Inside a tube gripper a solenoid sits well above the fingers that it opens. You design the link between them.

Zero is the upper face of the spreading cone.
- The cone has an M3 thread there and takes 8 mm of your part.
- The solenoid's plunger starts at 266 mm, also with an M3 thread, and takes 8 mm.
- A return spring, 5.6 mm inside, stands on a fixed floor at 6 mm and is 30 mm long as fitted. A washer and an M3 lock nut on your part hold it down, between 36 and 40.5 mm. Its force must be adjustable.
- Guide bores on the way are 4 mm.
- During assembly the part is free above 59 mm, and must be held there against turning while nut and cone are screwed on.

The solenoid pushes with 22 N over 4 mm; the spring returns it with 4 to 6 N. 150 a year.

The distance between the threads plus 8 mm at each end makes 282 mm. The bores leave room for 3 mm, which is also the size of the threads, so a straight 304 stainless wire needs no turning down: it is cut to length and threaded M3 at both ends.

Buckling is the risk in so slim a part. Even if the whole 266 mm were only as thick as the thread's core, it would carry π² × 193,000 × 1.59 / 266² = 43 N, against 22 N.

The lower thread is 56 mm long, because the lock nut has to pass up to the spring and still have some travel to set its force. The upper one is 10 mm.

A 1.2 mm cross hole, 80 mm from the lower end, takes a pin that stops the rod turning. That is 72 mm above the cone's face, in the free stretch, and above the thread.

The model, in build123d:

```python
"""Push rod. z = 0 is its lower end, 8 mm under the cone's upper face."""

from build123d import *

X, Y, Z = Vector(1, 0, 0), Vector(0, 1, 0), Vector(0, 0, 1)
SLIDE_Z = 660
COLLAR_T = 22
BLOCK_T = 26
TOOL_STEPS = (31, 47, 87)
TOOL_GUIDE = (5.1, 49)
COLLET_NOSE = 2
SPREADER_STEM = (5, 16)
ROD_D = 3
ROD_ENTRY = 8
GRIP_Z = (125, 141, 207, 265)
PLUNGER_L = 22
TOOL_Z = SLIDE_Z - COLLAR_T - BLOCK_T
TIP_Z = TOOL_Z - TOOL_STEPS[2] - COLLET_NOSE
COLLET_L = TOOL_Z - TOOL_GUIDE[1] - TIP_Z


def disc(d, at=(0, 0)):
    return Pos(*at) * Face(Wire.make_circle(d / 2))


SECTION = {"X": Plane.YZ, "Y": Plane((0, 0, 0), x_dir=(1, 0, 0), z_dir=(0, -1, 0)), "Z": Plane.XY}


def prism(sketch, start, end, along="Z", mode=Mode.ADD):
    """Extrudes a sketch from start to end. Along X it is drawn in y and z, along Y in x and z."""
    way = {"X": X, "Y": Y, "Z": Z}[along]
    for face in sketch.faces():
        extrude(Pos(way * start) * (SECTION[along] * face), amount=end - start, dir=way, mode=mode)


def pocket(sketch, start, end, along="Z"):
    prism(sketch, start, end, along, Mode.SUBTRACT)


SPREADER_TOP = COLLET_L + SPREADER_STEM[1]
PLUNGER_Z = SLIDE_Z + GRIP_Z[2] - PLUNGER_L
ROD_Z = TIP_Z + SPREADER_TOP - ROD_ENTRY
ROD_L = PLUNGER_Z + ROD_ENTRY - ROD_Z
ROD_HOLE = (1.2, 80)

with BuildPart() as rod:
    prism(disc(ROD_D), 0, ROD_L)
    pocket(disc(ROD_HOLE[0], (0, ROD_HOLE[1])), -ROD_D, ROD_D, "X")

result = rod.part
```
